Task: the long runner on which each side of the drone stands. Datum is its middle.

Two legs hold it in clamps with a 20 mm bore, 190 mm to the front and to the rear; each clamp is 58 mm long. A foam grip, 80 mm long and made for 20 mm tube, goes over each end, and the craft stands on these grips alone. In the worst landing the front leg presses down with 420 N and the rear one with 140 N.

The craft's centre of gravity lies 95 mm ahead of the datum, which is only 95 mm behind the front leg. Tipping over the nose is therefore the danger. The craft must still stow in a circle of 1,200 mm round its hub, and the runner lies 293 mm to the side of that hub. Wet grass and gravel are usual. 4,000 a year.

Length decides whether the craft tips. At 600 mm the front end stands 205 mm ahead of the centre of gravity, against 95 mm if the runner stopped at the leg. The rear end stays well inside the stowing circle.

The grips' middles lie about 75 mm outside the legs. The front one takes some 380 N, so the runner bends with 380 × 0.075 = 28.5 N m at the front leg. Clamps and grips fix 20 mm outside. With a 1 mm wall the section modulus is 270 mm³ and the stress 106 MPa, which leaves 7075-T6 plenty for stones and dents.

It is a plain piece of drawn tube, sawn to length. It has no holes, because the clamps grip it by friction. So nothing weakens it beside the legs, it can be turned when one side is worn, and it weighs about 100 g.

CAD program (FreeCAD, mm):

```python
"""Skid."""

import FreeCAD as App
import Part
from FreeCAD import Vector

RAIL_WALL = 1
SKID_D = 20
SKID_L = 600


def tube(d, wall, length):
    """A tube along x from 0."""
    outside = Part.makeCylinder(d / 2, length, Vector(0, 0, 0), Vector(1, 0, 0))
    bore = Part.makeCylinder(d / 2 - wall, length, Vector(0, 0, 0), Vector(1, 0, 0))
    return outside.cut(bore)


result = tube(d=SKID_D, wall=RAIL_WALL, length=SKID_L)
Part.show(result)
```
